Hook for a sprayer's handgun and its hose, 2,400 a year, two on each machine.

- One is fixed in a 3 mm bracket, the other in a 6 mm post. Both have 6.6 mm holes.
- An M6 flange nut, 6 mm high, goes on each side of the sheet.
- The gun hangs by an eye with a 12 mm bore and must not shake off in the field.
- On the post, the driver may sling the gun and the whole hose coil: 4.5 kg, doubled by bumps to 90 N.
- It gets wet with farm chemicals, and the gun's eye rubs on it.

A 6 mm rod fits the holes and passes easily through the eye. One end has 28 mm of M6 thread, enough for two nuts with the thicker sheet between them. The straight part is 62 mm long, which leaves 42 mm free beyond the nuts on the post.

The weak place is the thread root at the last nut. 90 N at the far end of the straight part gives 3.8 N m on 10.6 mm³, or 355 MPa. Mild steel would bend there, so I use bolt steel 23MnB4, quenched and tempered to 28 HRC, then tumbled and zinc-plated.

The outer end turns up by 78° on a 9 mm radius and runs on for 42 mm. A gun has to climb that before it can come off. The rod is bent before hardening, while it is soft.

The model, in CadQuery:

```python
"""Bent pin."""

import math
import cadquery as cq

HOOK_D = 6
HOOK_L = 62
HOOK_TIP = 42
HOOK_BEND = 78
HOOK_R = 9


def on_bend(angle):
    a = math.radians(angle)
    return (HOOK_R * (1 - math.cos(a)), HOOK_L + HOOK_R * math.sin(a))


path = (
    cq.Workplane("XZ")
    .moveTo(0, 0)
    .lineTo(0, HOOK_L)
    .threePointArc(on_bend(HOOK_BEND / 2), on_bend(HOOK_BEND))
    .polarLine(HOOK_TIP, 90 - HOOK_BEND)
)

result = cq.Workplane("XY").circle(HOOK_D / 2).sweep(path)
```
